These pins join the big links of a die casting machine's double toggle. At every shot, 80 an hour, each passes on 1,500 kN. The joint turns up to 147 degrees.

From the middle of the joint, one member has three leaves with 80 mm bores: a centre leaf to 55 mm on both sides, and outer leaves from 167 to 227 mm. The pin stays still in these. The other member has two cheeks from 56 to 166 mm, with hardened bushes of 80 mm bore that turn on the pin.

A 10 mm keeper plate is screwed to the outside of one outer leaf, its edge 32 mm from the pin's axis; it must stop turning and drifting. At the other end oil arrives by an M8 x 1 union for the middle of both bushes. Tie bars limit the room to 280 mm each way. Yearly need: 360.

With five leaves the pin is cut in four planes: 1,500,000 N / (4 x 4,990 mm²) = 75 MPa, with the oil hole taken off. Bending asks more of it. With the load spread evenly along each leaf, the moment peaks in the middle of each bush: 375 kN x (86 - 27.5) mm = 21.9 kN m, and on 50,300 mm³ that makes 436 MPa. Quenched and tempered 42CrMo4 of this size yields at about 650 MPa. Each shot swings the stress by 218 MPa about its mean, where the steel bears some 0.4 x 900 x (1 - 218 / 900) = 270 MPa. So 80 mm is enough where the pin is plain. Each bush carries 750 kN on about 80 x 104 mm beside its oil groove, 90 MPa. At that pressure a soft surface would gall, so the pin is 42CrMo4, turned, induction hardened and ground, with 0.08 mm of play.

It is 474 mm long. One end is flush with the outer leaf. The other stands out by 20 mm: a slot 11 mm wide and 8 mm deep takes the keeper's edge, and 9 mm of full pin remains beyond it. The flat floor of the slot stops rotation and its sides stop drift. Rolled plate may be thicker than 10 mm and wouldn't enter a slot of just that width, hence the 11 mm. The pin can shift by the 1 mm left over, which still leaves its oil holes open to the bushes' grooves.

A 7 mm hole runs in from the flush end. Two 4 mm cross holes leave it 111 mm either side of the middle, at the centre of each bush and well away from the planes that are sheared. But the bending peaks there, so it matters on which side they come out. On the four pins of a machine that are held by a link, the keeper lies in line with the load and the slot's side is in tension: the edge of a small hole there would see up to three times the 436 MPa, 1,300 MPa, and would crack. Both holes therefore come out a quarter turn from the slot, on the +X side. There the bending of those four pins is nil, and on the two pins in the rear platen it is the side that the bush presses on, where the bending squeezes the steel and doesn't pull a crack open. The bush's groove runs all round, so the oil still reaches it.

The part in CadQuery (millimetres):

```python
"""Toggle pin."""

import cadquery as cq

PLAY = 0.08  # running fits, off the shaft
LUBE_PORT = (8, 1)
LUBE_WAY = 7
PIN_D = 80
CHEEK = (56, 166)
OUTER = (167, 227)
KEEPER_T = 10
KEEPER_SLOT = 11  # rolled plate may be thicker than the keeper's 10
KEEPER_EDGE = 32


def port_depth(thread):
    return round(thread[0] / 2 + 3 * thread[1] + 4)


def pin_oilways(end, bush):
    """From a port in the pin's lower end to the middle of both bushes."""
    lower_end = cq.Workplane("XY", origin=(0, 0, -end))
    port = lower_end.circle(LUBE_PORT[0] / 2).extrude(port_depth(LUBE_PORT))
    way = lower_end.circle(LUBE_WAY / 2).extrude(end + bush + 5)
    # on +X, a quarter turn from the keeper's slot, whose side is in tension where a link holds the pin
    outlets = cq.Workplane("YZ").pushPoints([(0, -bush), (0, bush)]).circle(4 / 2).extrude(PIN_D)
    return port.union(way).union(outlets)


pin = (
    cq.Workplane("XY", origin=(0, 0, -OUTER[1]))
    .circle((PIN_D - PLAY) / 2)
    .extrude(2 * OUTER[1] + 2 * KEEPER_T)
    .faces("<Z or >Z")
    .edges()
    .chamfer(3)
)

keeper_slot = cq.Workplane("XY", origin=(0, KEEPER_EDGE, OUTER[1])).box(
    2 * PIN_D, PIN_D - KEEPER_EDGE, KEEPER_SLOT, centered=(True, False, False)
)

result = pin.cut(keeper_slot).cut(pin_oilways(OUTER[1], sum(CHEEK) / 2))
```
